Job: the rear half of the armour over a toy robot's right shoulder. With its front half it encloses the shoulder's click mechanism and holds the upper arm, and armour, arm and spring leaf turn together about the shoulder shaft and the toothed wheel fixed on it.

Datum: the shoulder axis at the robot's middle plane. Positions are (outward, up); the joint plane contains the axis.

- Chest: flat ring face at 57.6 outward.
- Shaft Ø12 up to 60.4. Toothed wheel Ø19.6 from 60.4 to 66.4, then its hub Ø15.1 to 73.5.
- Spring leaf, 23 × 6 × 1.3 mm, across the joint 10.8 above the axis. Its end is pushed upward and must be free to tilt.
- Upper arm: a round head, radius 23 about (77, 1.8), cut off flat at 71.5 outward and above a line from (71.5, 10) to (90, 18.4) and level from there, reaching 13.5 behind the joint, with holes for the clamping points that fall in it. Past 91.3 outward and above −6 a band round the head, radius 24.6 and reaching 6 behind the joint, isn't cut off and stands up to 21.8. Below −12.5 the arm itself starts at 62 outward and reaches 13.55 behind the joint under the armour.
- Front half: bosses for 2.2 mm screws at (67, 20.8), (78.5, 1.8) and (89, −7.5), standing 0.8 past the joint.
- A pull on the fist puts about 120 N on this half at the shaft.
- 100,000 a year.

This half is both cover and bearing, so it is a stiff ABS shell, injection moulded with 1.8 mm walls and pulled straight off the joint plane.

Toward the chest it ends in a round thrust face, 21 mm across and 0.3 mm off the ring, so the arm turns without scraping its edges. The bore there is 12.3 mm. At about 2 mm of wall, 120 N on half the shaft is some 10 MPa. A second rib, 1.3 mm thick, goes round the wheel's hub.

The leaf's end lies in a pocket that starts 10.2 mm behind the joint. The pocket bears on the leaf's upper face and leaves 0.25 mm below for tilt.

A mouth 13.7 mm deep takes the arm's round head with 0.2 mm to spare, and crossed ribs behind it back up the middle screw. Two of the three screw wells pass through the arm's head and lock it to the armour. The screws enter from behind.

The part in build123d (millimetres):

```python
"""Right armour back.

X runs outward from the robot's middle plane, Y up, Z to the rear from the joint plane; the shoulder axis lies at Y = 244.
"""

import math
from functools import cache
from itertools import combinations
from build123d import *

WALL = 1.8
RIB = 1.3
DRAFT, CORE_DRAFT = 1.2, 0.6
GROOVE = 0.45
POCKET = 0.75
GROOVE_WIDTH = 0.7
BLEND = 1
PAST, ABOVE = 0.3, 60  # how far a hollow reaches under the parting, and a cutter over it
PLAY = 0.25
SMALL = (2.2, 6.5, 4.2)
SPIGOT, SEAT = 0.8, 2.4  # a boss enters its well so far; the screw head bears so far from the well's end
PILOT_DEPTH = 9
SHOULDER_Z = 244
RING_FACE = 57.6
CRANK_JOURNAL = 12
ARMOUR = [[(58.3, 233, 13), (58.3, 258, 12), (62.3, 273.8, 7), (65.5, 274.2, 7), (74.5, 268, 12), (60.3, 232.5, 16), (61, 259, 15), (64.3, 272.2, 11), (69.5, 226.7, 16.3), (80, 250, 17.8), (70, 245, 17.8), (80, 228, 16.5)],
          [(69, 267, 12.5), (75, 268.8, 13), (80.5, 268.8, 14.4), (86, 267.3, 15.4), (91, 264.7, 15.8), (95.5, 260.7, 16), (99.7, 254.8, 16.2), (98.5, 252.6, 16.4), (86, 243, 18), (69, 243, 17.4), (80, 257, 17.6)],
          [(66, 229.5, 16), (70, 226.5, 16.6), (87, 227, 16.5), (95, 234, 16.3), (96.5, 242, 16.3), (85, 249, 17.4), (68, 249, 17.4)]]
ARMOUR_MOUTH, MOUTH = [(90.5, 280), (90.5, 258), (72, 240), (61.2, 231), (61.2, 220), (110, 220), (110, 280)], 13.7
ARMOUR_DISC, DISC, DISC_FACE, DISC_BUTTON = (77, 245.8), 17, 20.2, 3.6
ARMOUR_RIVETS = [(89.9, 236.5), (82.2, 231.5), (72.5, 231), (64.3, 235.5)]
ARMOUR_LINES = [[(96.8, 256.5), (87.5, 249)], [(60, 244), (67, 244.3)], [(60, 247), (67, 247.3)], [(75.6, 255.8), (70.5, 263.5), (68, 264.5), (65.5, 263), (65.2, 260.5), (69.6, 252.8)], [(73, 255.5), (68.3, 261.8)]]
ARMOUR_SCREWS = [(67, 264.8), (78.5, 245.8), (89, 236.5)]
DETENT_X = 60.4
DETENT_WIDTH = 6
DETENT_HUB = 15
HUB_END = 73.5
LEAF, LEAF_SPAN, LEAF_THICK, LEAF_Z = 23, 20.4, 1.3, 254.8


def oblong(x0, x1, y0, y1):
    return [(x0, y0), (x1, y0), (x1, y1), (x0, y1)]


def one(shapes):
    """Several solids as one body."""
    first, *rest = [solid for shape in shapes for solid in shape.solids()]
    return Part((first.fuse(*rest) if rest else first).solids())


def dot(a, b):
    return a[0] * b[0] + a[1] * b[1] + a[2] * b[2]


@cache
def hull_planes(points):
    """Normal and distance of each facet round these corners; upright facets lean in by the draft."""
    corners, planes, lean = sorted({*points, *((x, y, 0) for x, y, _ in points)}), {}, math.radians(DRAFT)
    for a, b, c in combinations(corners, 3):
        u, v = [q - p for p, q in zip(a, b)], [q - p for p, q in zip(a, c)]
        n = (u[1] * v[2] - u[2] * v[1], u[2] * v[0] - u[0] * v[2], u[0] * v[1] - u[1] * v[0])
        size = math.hypot(*n)
        for normal in ([way * k / size for k in n] for way in (1, -1) if size > 1e-9):
            far = dot(normal, a)
            if normal[2] > -0.5 and all(dot(normal, p) < far + 1e-7 for p in corners):
                if normal[2] < math.sin(lean):
                    k = math.cos(lean) / math.hypot(*normal[:2])
                    normal, far = (normal[0] * k, normal[1] * k, math.sin(lean)), far * k
                planes[tuple(round(k, 5) for k in normal)] = (tuple(normal), far)
    return list(planes.values())


def facets(points, inset=0.0):
    """A faceted block that stands on the parting plane; with an inset, the hollow inside it."""
    planes = [(n, far - inset) for n, far in hull_planes(tuple(points))] + [((0, 0, -1), PAST * (inset > 0))]
    faces = []
    for normal, far in planes:
        sheet = Plane(Vector(normal) * far, z_dir=normal)
        rim = [tuple(sheet.from_local_coords((u * 900, v * 900))) for u, v in oblong(-1, 1, -1, 1)]
        for n, limit in (p for p in planes if p[0] != normal):
            kept = []
            for a, b in zip(rim, rim[1:] + rim[:1]):
                over_a, over_b = dot(n, a) - limit, dot(n, b) - limit
                kept += [a] * (over_a <= 0)
                if over_a * over_b < 0:
                    kept.append(tuple(p + (q - p) * over_a / (over_a - over_b) for p, q in zip(a, b)))
            rim = kept
        rim = [a for a, b in zip(rim, rim[1:] + rim[:1]) if math.dist(a, b) > 1e-6]
        if len(rim) > 2:
            faces.append(Face(Wire.make_polygon(rim)))
    return Solid(Shell(faces))


def blended(points, inset=0.0):
    """A faceted block whose outer edges are rounded off."""
    return facets(points, inset) if inset else facets(points, BLEND).offset_3d(None, BLEND, kind=Kind.ARC) & slab()


def grown(outline, by):
    """An outline moved outward, with mitred corners."""
    way = math.copysign(1, sum(a[0] * b[1] - a[1] * b[0] for a, b in zip(outline, outline[1:] + outline[:1])))
    out = []
    for a, b, c in zip(outline[-1:] + outline[:-1], outline, outline[1:] + outline[:1]):
        u, v = (Vector(b) - Vector(a)).normalized(), (Vector(c) - Vector(b)).normalized()
        k = way * by / (1 + u.dot(v))
        out.append((b[0] + k * (u.Y + v.Y), b[1] - k * (u.X + v.X)))
    return out


def prism(outline, z0=-1, z1=ABOVE, draft=0.0):
    """An outline at z0 carried to z1; a positive draft narrows it on the way."""
    near, far = [(*p, z0) for p in outline], [(*p, z1) for p in grown(outline, -abs(z1 - z0) * math.tan(math.radians(draft)))]
    sides = [[near[k - 1], near[k], far[k], far[k - 1]] for k in range(len(near))]
    return Solid(Shell([Face(Wire.make_polygon(rim)) for rim in (near, far, *sides)]))


def rod(at, d, z0=-1, z1=ABOVE, draft=0.0):
    """A round of diameter d at z0, carried to z1; a positive draft narrows it on the way."""
    base, long = Plane((*at, z0), x_dir=(1, 0, 0), z_dir=(0, 0, z1 - z0)), abs(z1 - z0)
    return Solid.make_cone(d / 2, d / 2 - long * math.tan(math.radians(draft)), long, base) if draft else Solid.make_cylinder(d / 2, long, base)


def hoop(at, d):
    return rod(at, d + GROOVE_WIDTH) - rod(at, d - GROOVE_WIDTH)


def line(path, width=GROOVE_WIDTH):
    """The cutter for a panel line."""
    ways = [(Vector(b) - Vector(a)).normalized() for a, b in zip(path, path[1:])]
    sides = [Vector(u.Y + v.Y, -u.X - v.X) * (width / 2 / (1 + u.dot(v))) for u, v in zip(ways[:1] + ways, ways + ways[-1:])]
    return prism([(p[0] + s.X, p[1] + s.Y) for p, s in zip(path, sides)] + [(p[0] - s.X, p[1] - s.Y) for p, s in zip(path, sides)][::-1])


def turned(profile, axis):
    """A round body about an axis, from its (along, radius) points."""
    side = Vector(0, 0, -1) if abs(axis.direction.Z) < 0.5 else Vector(1, 0, 0)
    rim = dict.fromkeys([(profile[0][0], 0), *profile, (profile[-1][0], 0)])
    return Solid.revolve(Face(Wire.make_polygon([axis.position + axis.direction * along + side * r for along, r in rim])), 360, axis)


def disc(profile, axis, inset=0.0):
    """A round cap; outside, all its edges but the one at its foot are rounded off."""
    body = turned(profile, axis)
    return body if inset else body.fillet(BLEND, body.edges().filter_by(GeomType.CIRCLE).sort_by_distance(axis.position)[1:])


def across(y, z=0):
    return Axis((0, y, z), (1, 0, 0))


def slab(inset=0.0):
    """All that lies over the parting plane."""
    return prism(oblong(-200, 200, -200, 400), -PAST * (inset > 0), 2 * ABOVE)


def drum(y, x0, x1, radius, inset=0.0):
    """Half a barrel that lies across the parting, with drafted ends."""
    ends = facets([(x, v, radius + 2) for x, v in oblong(x0, x1, y - radius - 2, y + radius + 2)], inset)
    return turned([(x0 - 1, radius - inset), (x1 + 1, radius - inset)], across(y)) & ends


def sunk(skin, *cutters, depth=GROOVE):
    """Grooves and pockets that follow the skin."""
    return one(cutters) - skin(depth)


def button(at, face):
    """The dome in the middle of a disc's dimple."""
    return rod(at, DISC_BUTTON, face - POCKET - 0.1, face, 25)


def within(skin, *features, wall=WALL):
    """Bosses and ribs, ended in the middle of the wall."""
    return one(features) - (slab() - skin(wall / 2))


def level(body, at):
    """How high a body stands at this place."""
    return max(point.Z for point, _ in body.find_intersection_points(Axis((*at, ABOVE), (0, 0, -1))))


def rib(outline, start=0.0):
    return prism(outline, start, ABOVE, -CORE_DRAFT)


def tube(at, outer, bore, start):
    """A cored post that hangs from the wall down to start, with a lead-in."""
    mouth = rod(at, bore + 0.6, start, start + 0.3, 45)
    return rod(at, outer, start, ABOVE, -CORE_DRAFT) - rod(at, bore, start, start + PILOT_DEPTH * bore, CORE_DRAFT) - mouth


def boss(at, screw, start=-SPIGOT):
    return tube(at, 2 * screw[0] + 0.3, 0.8 * screw[0], start)


def well_wall(at, screw, reach):
    """The tube round a sunk screw, with the recess that pilots its boss."""
    return rod(at, screw[2] + 2.8, -reach, ABOVE, -CORE_DRAFT) - rod(at, 2 * screw[0] + 0.5, -reach, SPIGOT - reach)


def well(at, screw, reach=0):
    return rod(at, screw[2] + 0.5, SEAT - reach, ABOVE, -CORE_DRAFT) + rod(at, screw[0] + 0.3, -reach, SEAT + 1)


def screw_fittings(places, screw, wells, reach=0):
    return [well_wall(at, screw, reach) if wells else boss(at, screw, reach - SPIGOT) for at in places]


DETENT_RIB_X = DETENT_X + DETENT_WIDTH + 1.1


@cache
def armour_skin(inset):
    cap = [(10, DISC / 2 + 0.1 - inset), (DISC_FACE - 1 - inset, DISC / 2 - 0.1 - inset), (DISC_FACE - inset, DISC / 2 - 1.2 - inset)]
    return one([*(blended(block, inset) for block in ARMOUR), disc(cap, Axis((*ARMOUR_DISC, 0), (0, 0, 1)), inset)])


def armour_ports():
    bore = turned([(55, CRANK_JOURNAL / 2 + 0.15), (DETENT_X, CRANK_JOURNAL / 2 + 0.15)], across(SHOULDER_Z))
    return [prism(ARMOUR_MOUTH, -1, MOUTH, DRAFT), bore]


def hub_bore():
    return turned([(x, DETENT_HUB / 2 + 0.18) for x in (DETENT_X, HUB_END + 0.5)], across(SHOULDER_Z))


def detent_bearing():
    """The rib round the detent wheel's hub."""
    return rib(oblong(DETENT_RIB_X - RIB / 2, DETENT_RIB_X + RIB / 2, SHOULDER_Z - 10.8, SHOULDER_Z + 14.5)) - hub_bore()


def leaf_pocket():
    """The preload holds the leaf's end against the upper face; under it is room for the end to tilt."""
    x0, x1 = DETENT_X - 0.1, DETENT_X + DETENT_WIDTH + 0.1
    return rib(oblong(x0 - 1.2, x1 + 1.2, LEAF_Z - PLAY - 1.1, LEAF_Z + LEAF_THICK + RIB), LEAF_SPAN / 2) - prism(oblong(x0, x1, LEAF_Z - PLAY, LEAF_Z + LEAF_THICK), 0, LEAF / 2 + 0.2)


@cache
def armour(back):
    skin = armour_skin
    with BuildPart() as shell:
        add([skin(0), drum(SHOULDER_Z, RING_FACE + 0.3, DETENT_X - 1, 10.5)])  # the thrust face toward the chest
        add(sunk(skin, *(line(path) for path in ARMOUR_LINES), hoop(ARMOUR_DISC, DISC + 3.5)), mode=Mode.SUBTRACT)
        add([Solid.make_sphere(2.6, Plane((*at, level(skin(0), at) + 1.8))) for at in ARMOUR_RIVETS], mode=Mode.SUBTRACT)
        add([Solid.make_sphere(1.3, Plane((*at, level(skin(0), at) - 1.3))) for at in ARMOUR_RIVETS])
        if not back:
            add(rod(ARMOUR_DISC, 4.6, DISC_FACE - 0.5), mode=Mode.SUBTRACT)
            add(button(ARMOUR_DISC, DISC_FACE + 0.2))
        add([skin(WALL), *armour_ports()], mode=Mode.SUBTRACT)
        (x, y), reach = ARMOUR_SCREWS[1], DISC / 2 - 0.8
        gussets = [rib(oblong(ARMOUR_DISC[0] - reach, ARMOUR_DISC[0] + reach, y - RIB / 2, y + RIB / 2), MOUTH), rib(oblong(x - RIB / 2, x + RIB / 2, y - reach, y + reach), MOUTH)]
        add(within(skin, detent_bearing(), leaf_pocket(), *gussets, *screw_fittings(ARMOUR_SCREWS, SMALL, back)))
        if back:
            add([well(at, SMALL) for at in ARMOUR_SCREWS], mode=Mode.SUBTRACT)
    return shell.part


result = armour(True)
```
